Two glue valves and their syringes ride on one vertical slide, and this part holds all four. The datum is the middle of the slide's front face, level with the top of the valves' feed arms.

- Slide: four M4 screws come through it from behind, at x = ±27, 11 and 46 mm up.
- Valves: bodies 24 mm square, upright, with axes at x = ±17.5, 81 mm in front of the slide. Each has sideways slots for M3 screws, 8 mm ahead of and behind its axis, at 12 and 28 mm up. They let it be set 1.5 mm up or down.
- The feed arms run back under this part to the syringes, and move with the valves.
- Syringes: 19 mm barrels, upright, axes at x = ±17.5, 49 mm in front of the slide; they are changed from above.
- Both valves must stand parallel.
- Load: 3 kg in all, accelerated at 4 m/s².
- 200 a year, beside glue at 50 °C.

The valves leave 35 - 24 = 11 mm between them, and that gap becomes the part's backbone: an 11 mm rib with a valve screwed to each side. Screws from both sides would meet in so thin a rib, so it has four M3 threads and each valve uses one diagonal.

Behind each valve a shoulder, 69 mm from the slide, keeps it square. Next to the rib the shoulder is cut 7 mm deeper. The cutter's 6.5 mm corner radius then stays 0.5 mm clear of the valve's back.

The underside is 2 mm above the feed arms, which leaves room for the 1.5 mm setting. The syringes drop into 19.6 mm bores. A 42 x 22 mm window behind them takes out about 0.13 kg.

It is milled from a 6061 block and anodised. At 53 mm high, the window and the outside are cut half from each side, so the cutter can stay short. The rib's sides and the shoulders are not: a step halfway up would tilt a valve. They are finished over their full height in one clamping, with a long 12 mm cutter.

The part in CadQuery (millimetres):

```python
"""Valve holder. Its rear face is y = 0, and z = 0 lies 23 below the brief's datum; the syringes stand in its bores, and the valves flank its rib, with their backs against two shoulders."""

import cadquery as cq

SIDES = (-1, 1)


def both(half, middle=0):
    return (middle - half, middle + half)


PITCH = {4: 0.7}
CORE = {4: 3.3}
LEAD_IN = 0.5
Z_RAIL = dict(top=13)
HEAD = dict(front=-26)
Z_BASE = dict(thick=10)
SLIDE = dict(thick=10)
HOLDER = dict(half=32, front=-121, rib=5.5, root=6.5, relief=14, nose=-154, zs=(25, 78), window=(21, -94, -72), screws=(both(27), (34, 69)), bore=19.6)
VALVE = dict(x=17.5, y=-140, tip=-35, side=24, feed=32, screws=(8, (70, 86)))
SLIDE_Y = HEAD["front"] - Z_BASE["thick"] - Z_RAIL["top"]


def tapped(body, plane, points, size, depth):
    """Blind threads; the tap drill goes three pitches deeper."""
    body = body.copyWorkplane(plane).pushPoints(points).circle(size / 2).cutBlind(depth)
    return body.copyWorkplane(plane).pushPoints(points).circle(CORE[size] / 2).cutBlind(depth + 3 * PITCH[size])


def valve_screws(side):
    """Each valve takes one diagonal of the rib's four threads, as (y, z); here the slide's front face is y = -59."""
    y, zs = VALVE["screws"]
    return [(VALVE["y"] - side * y, VALVE["tip"] + zs[0]), (VALVE["y"] + side * y, VALVE["tip"] + zs[1])]


s, rear = HOLDER, SLIDE_Y - SLIDE["thick"]
half, rib, bottom, top = s["half"], s["rib"], *s["zs"]
high = top - bottom
front, nose = s["front"] - rear, s["nose"] - rear
shoulder = VALVE["y"] + VALVE["side"] / 2 - rear
relief = rib + s["relief"]

holder = (
    cq.Workplane("XY", origin=(0, 0, bottom))
    .polyline([
        (-half, 0), (-half, shoulder), (-relief, shoulder), (-relief, front),
        (-rib, front), (-rib, nose), (rib, nose), (rib, front),
        (relief, front), (relief, shoulder), (half, shoulder), (half, 0),
    ])
    .close()
    .extrude(high)
    .edges("|Z")
    .filter(lambda e: abs(e.Center().y - front) < 0.01)
    .fillet(s["root"])
)

window_half, window_front, window_rear = s["window"]
window = (
    cq.Workplane("XY", origin=(0, (window_front + window_rear) / 2 - rear, bottom))
    .rect(2 * window_half, window_rear - window_front)
    .extrude(high)
    .edges("|Z")
    .fillet(7)
)
holder = holder.cut(window)

# Bores with a lead-in.
holder = (
    holder.copyWorkplane(cq.Workplane("XY", origin=(0, 0, top)))
    .pushPoints([(x, VALVE["y"] + VALVE["feed"] - rear) for x in both(VALVE["x"])])
    .cskHole(s["bore"], s["bore"] + 2 * LEAD_IN, 90)
)

holder = (
    holder.copyWorkplane(cq.Workplane("YZ", origin=(rib, 0, 0)))
    .pushPoints([(y - rear, z) for side in SIDES for y, z in valve_screws(side)])
    .hole(3, 2 * rib)
)

xs, zs = s["screws"]
holder = tapped(holder, cq.Workplane("XZ"), [(x, z) for x in xs for z in zs], 4, 11.5)

result = holder
```
